Heights run up the frame from its feet, depths forward from the backs of the legs.
- Job: the easel's spine, on which a canvas support and a top holder slide.
- Foot: on a rail whose top is at 300; two 8 × 30 mm dowels, at depth 15 and 14 each side of centre, enter the rail by 11.
- Upper rail: 50 high, centred at 985, front at depth 23 and flush with the mast; 10 mm of it runs behind the mast.
- Hinge fixings at 991: a countersunk M4 bolt on centre, and two 4 mm wood screws 17 each side that reach depth 18.
- Support: M5 bolt travels from 350 to 910. Behind it sit a 25 mm washer, 1.5 thick, and a wing nut 11 high; a folded leg lies 6 mm behind depth 0.
- Top holder: M5 bolt travels from 1,060 to 1,440. Guides 6 wide, from 18 below it to 16 above, must stop at both ends.
- Loads: 100 N down; 60 N forward or back at 1,440.
- Length at most 1,350 mm; 20,000 a year.

The folded leg settles the thickness. With its front at 23 and 16 mm of wood, the mast's back is at 7, and washer and wing nut reach 5.5 mm behind the rails. One millimetre more wood and the nut would touch the leg.

I use pine strip, 16 × 50 mm, sawn to length and routed. Two slots 6.5 mm wide pass the M5 bolts. The upper one ends exactly where the holder's guides should stop. The lower one runs 5 mm past the bolt's travel, so the bolt never hits its end. The 50 mm width leaves almost 22 mm of wood on each side for the washers.

The lap is only 3 mm deep, which leaves 13 mm, and is 0.6 mm higher than the rail for swelling. At the hinge bolt's hole, 60 N × 449 mm over about 1,160 mm³ gives 23 MPa. This stretch must be free of knots. The top is a half circle.

The part in CadQuery (millimetres):

```python
"""Mast."""

import cadquery as cq

EDGE_R = 2  # eased edges of legs, rails and mast
LOWER_Z, UPPER_Z = 275, 985  # frame bolts
RAIL_H = 50
DOWEL_L = 30
DOWEL_HOLE = 8.1
DOWEL_AT, DOWEL_OUT = 14, 11  # each side of a joint's middle; glued into the end grain, from which it stands out so far
END_GAP = 1  # a dowel's hole is so much deeper
SWELL = 0.6  # laps and the tray's saddle leave room for the strips to swell
MAST_TOP, MAST_X, MAST_T = 1480, 7, 16
MAST_W = 50
LAP_X = 10  # where mast and upper rail meet; the mast keeps most of its thickness
SLOT_W, SLOT_OVER = 6.5, 5  # the lower slot runs on past the ends of the tray bolt's travel
M4_HOLE = 4.5
M4_SINK = 9
HINGE_Z = 972
HINGE_T = 1.5
HINGE_HOLE_X = 19
HINGE_HOLE_Y = 17
HINGE_SINK = 7
HINGE_SCREW_D = 4
HINGE_PILOT = 2.5
RAIL_SCREW_L = 20
SADDLE_H = 100
CLAMP_LOW, CLAMP_HIGH = 1060, 1440  # travel
CLAMP_ABOVE = 16
CLAMP_BELOW = 18
MAST_FRONT = MAST_X + MAST_T
MAST_FOOT = LOWER_Z + RAIL_H / 2
MAST_BOLT_Z = HINGE_Z + HINGE_HOLE_X
DOWEL_IN = DOWEL_L - DOWEL_OUT
FOOT_DOWELS = [(MAST_X + MAST_T / 2, y, MAST_FOOT) for y in (-DOWEL_AT, DOWEL_AT)]
TRAY_LOW, TRAY_HIGH = MAST_FOOT + SADDLE_H / 2, UPPER_Z - RAIL_H / 2 - SADDLE_H / 2  # the saddle meets the rails
SCREW_SEAT = HINGE_T + HINGE_SCREW_D - HINGE_SINK / 2
MAST_SLOTS = [(TRAY_LOW - SLOT_OVER, TRAY_HIGH + SLOT_OVER), (CLAMP_LOW - CLAMP_BELOW, CLAMP_HIGH + CLAMP_ABOVE)]  # the clamp's lugs end there
HINGE_YS = (-HINGE_HOLE_Y, 0, HINGE_HOLE_Y)  # on the rail, the mast bolt takes the middle hole


def drill(d, depth, point=0.18):
    """A blind hole with the drill's point, from the origin up along Z."""
    return (
        cq.Workplane("XZ")
        .polyline([(0, 0), (d / 2, 0), (d / 2, depth), (0, depth + point * d)])
        .close()
        .revolve(360, (0, 0, 0), (0, 1, 0))
    )


mast = (
    cq.Workplane("YZ", origin=(MAST_X, 0, 0))
    .moveTo(-MAST_W / 2, MAST_FOOT)
    .lineTo(MAST_W / 2, MAST_FOOT)
    .lineTo(MAST_W / 2, MAST_TOP - MAST_W / 2)
    .threePointArc((0, MAST_TOP), (-MAST_W / 2, MAST_TOP - MAST_W / 2))
    .close()
    .extrude(MAST_T)
    .edges("|Z or %CIRCLE")
    .fillet(EDGE_R)
)

# half-lap for the upper rail
lap = (
    cq.Workplane("YZ", origin=(LAP_X, 0, UPPER_Z))
    .rect(2 * MAST_W, RAIL_H + SWELL)
    .extrude(-MAST_T)
)
mast = mast.cut(lap)

for low, high in MAST_SLOTS:
    slot = (
        cq.Workplane("YZ", origin=(MAST_X, 0, (low + high) / 2))
        .slot2D(high - low, SLOT_W, 90)
        .extrude(MAST_T)
    )
    mast = mast.cut(slot)

mast = (
    mast.copyWorkplane(cq.Workplane("YZ", origin=(MAST_FRONT, 0, 0)))
    .pushPoints([(0, MAST_BOLT_Z)])
    .cskHole(M4_HOLE, M4_SINK, 90)
)

# the hinge screws bridge the lap
pilot = drill(HINGE_PILOT, RAIL_SCREW_L - SCREW_SEAT).rotate((0, 0, 0), (0, 1, 0), 90)
for y in HINGE_YS[::2]:
    mast = mast.cut(pilot.translate((0, y, MAST_BOLT_Z)))

dowel_hole = drill(DOWEL_HOLE, DOWEL_IN + END_GAP, point=0.3)
for place in FOOT_DOWELS:
    mast = mast.cut(dowel_hole.translate(place))

result = mast
```
